The drive wheels of our robotic mower are ribbed inside, and cut grass would pack into them from the side facing the mower. We need a cover for that side, fitted for life: two per mower, 100,000 a year.

Datum: the plane of the rim's inner edge, on the wheel's axis. The rim is moulded in PP-GF30.
- Its opening is 201.2 mm across.
- Nine radial ribs end 3 mm inside that plane.
- The hub's tube, 18 mm across, ends 2 mm inside it, and a 12 mm axle comes out of the tube.
- The gearbox, which stands still, ends 2 mm outside the plane.

The cover turns with the wheel at 30 rpm, in wet grass, mud and hose water. It carries no load from the wheel.

The ribs end 3 mm deep, so a flat disc 3 mm thick rests on them and lies flush with the rim. That leaves the whole 2 mm gap to the standing gearbox.

I mould it in PP-GF30, the rim's own plastic, because like plastics weld: no screws, and nothing to shake loose. Being flat, it needs only a plain two-part mould.

The disc is 200.6 mm across, 0.3 mm smaller in radius than the opening, so it drops in without force and still keeps clippings out. The hole in the middle is 20 mm and clears the hub's tube by 1 mm all round. Both edges lean slightly for the mould.

The gate sits on the outer edge, where its scar could catch the rim. A small flat, 0.6 mm deep, keeps the scar inside the disc's round.

The part in CadQuery (millimetres):

```python
"""Wheel back."""

import math
import cadquery as cq


def lean(height, draft):
    return abs(height) * math.tan(math.radians(draft))


WALL = 3
DRAFT, RIB_DRAFT = 1, 0.6
RIM_R = 104
WHEEL_W = 50
RIM_T = 3.4


def rim_radius(z):
    return RIM_R - lean(z + WHEEL_W / 2, RIB_DRAFT)


r = rim_radius(-WHEEL_W / 2) - RIM_T - 0.3
back = (
    cq.Workplane("XZ")
    .polyline([(10, 0), (r, 0), (r - 0.05, WALL), (10.05, WALL)])
    .close()
    .revolve(360, (0, 0), (0, 1))
)

# A flat keeps the gate's scar clear of the rim
flat = (
    cq.Workplane("XZ")
    .polyline([(r - 0.6, 0), (r + 1, 0), (r + 1, WALL), (r - 0.6 - lean(WALL, DRAFT), WALL)])
    .close()
    .extrude(20, both=True)
)

result = back.cut(flat)
```
